The upper side member of a welded equipment station's frame. One runs along each side, under the roof's edge.
- It fits between two corner posts that stand 1,900 mm apart, and rests on a middle post. All are 50 mm square steel tube.
- Side panels screw to its outer face and roof panels to its top. Their M6 screws lie on the middle of each face, 300, 630, 1,270 and 1,600 mm from one end.
- Panels come off for service, so the threads must last and be replaceable.
- Someone reaching in through the roof may lean on it with 1 kN between two posts.
- Outdoor use, painted. 80 a year.

I use the posts' own section, 50 × 50 × 3 tube, so that the faces come out flush and the panels lie flat across the joints. It is sawn square to 1,900 mm from S235 and welded between the posts.

Leaning with 1 kN in the middle of a 950 mm bay bends it by 238 N·m. With a section modulus of about 7,800 mm³ that is about 30 MPa, so strength doesn't decide anything here.

A 3 mm wall is too thin for a lasting M6 thread. Each of the eight places gets a 9 mm hole for a blind rivet nut, four in one face and four in the next. Both rows share the same positions, and the nuts, about 14 mm deep, don't meet inside the tube. The spacing is the same from either end, so one part serves both sides, turned round.

The model, in CadQuery:

```python
"""Roof rail."""

import cadquery as cq

RIVET_NUT_D = 9
STATION_L = 2000
FRAME_TUBE = 50
FRAME_WALL = 3
RAIL_SCREW_YS = (350, 680, 1320, 1650)


def rounded_bar(w, h, r, length):
    return cq.Workplane("XY").rect(w, h).extrude(length).edges("|Z").fillet(r)


def box_tube(w, h, wall, length):
    outer = rounded_bar(w, h, 2 * wall, length)
    return outer.cut(rounded_bar(w - 2 * wall, h - 2 * wall, wall, length))


HALF = FRAME_TUBE / 2
FRAME_SECTION = (FRAME_TUBE, FRAME_TUBE, FRAME_WALL)
SIDE_RAIL_L = STATION_L - 2 * FRAME_TUBE


def frame_member(length, along_x, along_y):
    """Square tube along z, drilled for rivet nuts at (across, z) in its +x face and in its +y face."""
    x_holes = (
        cq.Workplane("YZ", origin=(HALF, 0, 0))
        .pushPoints(along_x)
        .circle(RIVET_NUT_D / 2)
        .extrude(-FRAME_WALL)
    )
    y_holes = (
        cq.Workplane("XZ", origin=(0, HALF, 0))
        .pushPoints(along_y)
        .circle(RIVET_NUT_D / 2)
        .extrude(FRAME_WALL)
    )
    return box_tube(*FRAME_SECTION, length).cut(x_holes).cut(y_holes)


spots = [(0, y - FRAME_TUBE) for y in RAIL_SCREW_YS]

result = frame_member(SIDE_RAIL_L, spots, spots)
```
